Needed: a clamp that holds an upright sensor pipe at any height, and lets it slide when released. Datum: the pipe's axis; x aft, y to starboard.

- The PVC pipe measures 63.0 to 63.3 mm outside.
- An 8 mm steel conduit runs up beside it at y = 38 and slides with it, so it must pass freely.
- The clamp is fixed to the flat aft face of a post at x = -49, by two M6 screws from the post's side at y = ±31.
- It is tightened by a long M6 rod parallel to x, at y = 55. The rod's fore end is anchored in your part. A knob far aft pushes on your part's aft side through a sleeve 10 mm in diameter.

The pipe with its sensors weighs 18 N; allow three times that in waves. A hand gives about 1.5 N m at the knob. The clamp hangs over open fresh water and is wet all the time. Yearly need: 25.

A slit ring does this in one piece. It is milled from 6061-T6, 20 mm thick, and anodised for the wet, with its threads masked.

The bore is 63.6 mm when open, so even a 63.3 mm pipe slides. The slit faces starboard and is 14 mm wide: the conduit passes through it with 3 mm on each side, and plenty of gap is left when the clamp closes. About 9 mm of wall round the bore lets the aft half bend in.

Two ears, 14 mm thick each, carry the rod at y = 55, outside the conduit. The fore ear is tapped M6 as the anchor, and the aft one has a 6.6 mm hole, so the sleeve pushes it forward. At 1.5 N m the rod pulls about 1.5/(0.2 x 0.006) = 1,250 N. Part of that bends the ring shut; the friction of the rest has only 54 N to hold.

The back is flat at 49 mm, with two tapped M6 holes for the post's screws.

CAD program (build123d, mm):

```python
"""Clamp block. The conduit passes through its slit."""

import math
from build123d import *

X = Vector(1, 0, 0)
Z = Vector(0, 0, 1)
UP = (Align.CENTER, Align.CENTER, Align.MIN)
SIDES = (-1, 1)  # port, starboard
WALL = 2
CLEAR = {3: 3.4, 4: 4.5, 5: 5.5, 6: 6.6, 8: 9, 12: 13}
CORE = {4: 3.3, 5: 4.2, 6: 5, 8: 6.8}
HOLDER_Y = 55
BLOCK_T = 20
CLAMP_R = 41
BLOCK_BACK = 49
BLOCK_SCREW_Y = 31
CLAMP_BORE = 63.6
EAR_L = 66
EAR_W = 42
EAR_R = 9
SLIT = 14


def place(point, z=Z, x=None):
    """A place with its z, and its x if given, along these ways."""
    return Location(Plane(point, x_dir=x, z_dir=z))


def hole(at, along, d, depth=None, **more):
    """A drilled hole; without a depth it goes through one wall of a tube."""
    return dict(at=list(at), along=list(along), d=d, depth=depth or WALL + d / 2, **more)


def drill(holes):
    """Cuts the holes from the piece in work; threads stand at their major diameter."""
    for h in holes:
        with Locations(place(h["at"], h["along"])):
            Cylinder(h.get("ream", h["d"]) / 2, h["depth"], align=UP, mode=Mode.SUBTRACT)
            if "tap" in h:
                Cylinder(h["tap"] / 2, h["tap_depth"], align=UP, mode=Mode.SUBTRACT)
            if "countersink" in h:
                Cone(h["countersink"] / 2, 0, h["countersink"] / 2, align=UP, mode=Mode.SUBTRACT)
            if "point" in h:
                with Locations((0, 0, h["depth"])):
                    Cone(h["d"] / 2, 0, h["d"] / 2 / math.tan(math.radians(h["point"] / 2)), align=UP, mode=Mode.SUBTRACT)


BLOCK_HOLES = [hole((-BLOCK_BACK, side * BLOCK_SCREW_Y, BLOCK_T / 2), X, CORE[6], 21, tap=6, tap_depth=17) for side in SIDES]
CLAMP_HOLES = BLOCK_HOLES + [  # for the rod: clear in the aft ear, tapped in the fore one
    hole((EAR_W / 2, HOLDER_Y, BLOCK_T / 2), -X, CLEAR[6], EAR_W / 2),
    hole((-EAR_W / 2, HOLDER_Y, BLOCK_T / 2), X, CORE[6], EAR_W / 2 + 2, tap=6, tap_depth=EAR_W / 2),
]


def block_outline(r, ears=False):
    with BuildSketch() as block:
        Circle(r)
        Rectangle(BLOCK_BACK, 2 * r, align=(Align.MAX, Align.CENTER))
        fillet(block.vertices().group_by(Axis.X)[0], 3)
        if ears:
            Rectangle(EAR_W, EAR_L, align=(Align.CENTER, Align.MIN))
            fillet([v for v in block.vertices() if abs(abs(v.X) - EAR_W / 2) < 0.01 and v.Y < EAR_L - 1], EAR_R)
            fillet(block.vertices().group_by(Axis.Y)[-1], 3)
    return block.sketch


def bored_block(face, bore):
    with BuildPart() as block:
        extrude(face, BLOCK_T, dir=Z)
        Cylinder(bore / 2, BLOCK_T, align=UP, mode=Mode.SUBTRACT)
        chamfer([e for e in block.edges().filter_by(GeomType.CIRCLE) if abs(e.radius - bore / 2) < 0.01], 1)
    return block.part


with BuildPart() as block:
    add(bored_block(block_outline(CLAMP_R, ears=True), CLAMP_BORE))
    Box(SLIT, EAR_L, BLOCK_T, align=(Align.CENTER, Align.MIN, Align.MIN), mode=Mode.SUBTRACT)
    drill(CLAMP_HOLES)

result = block.part
```
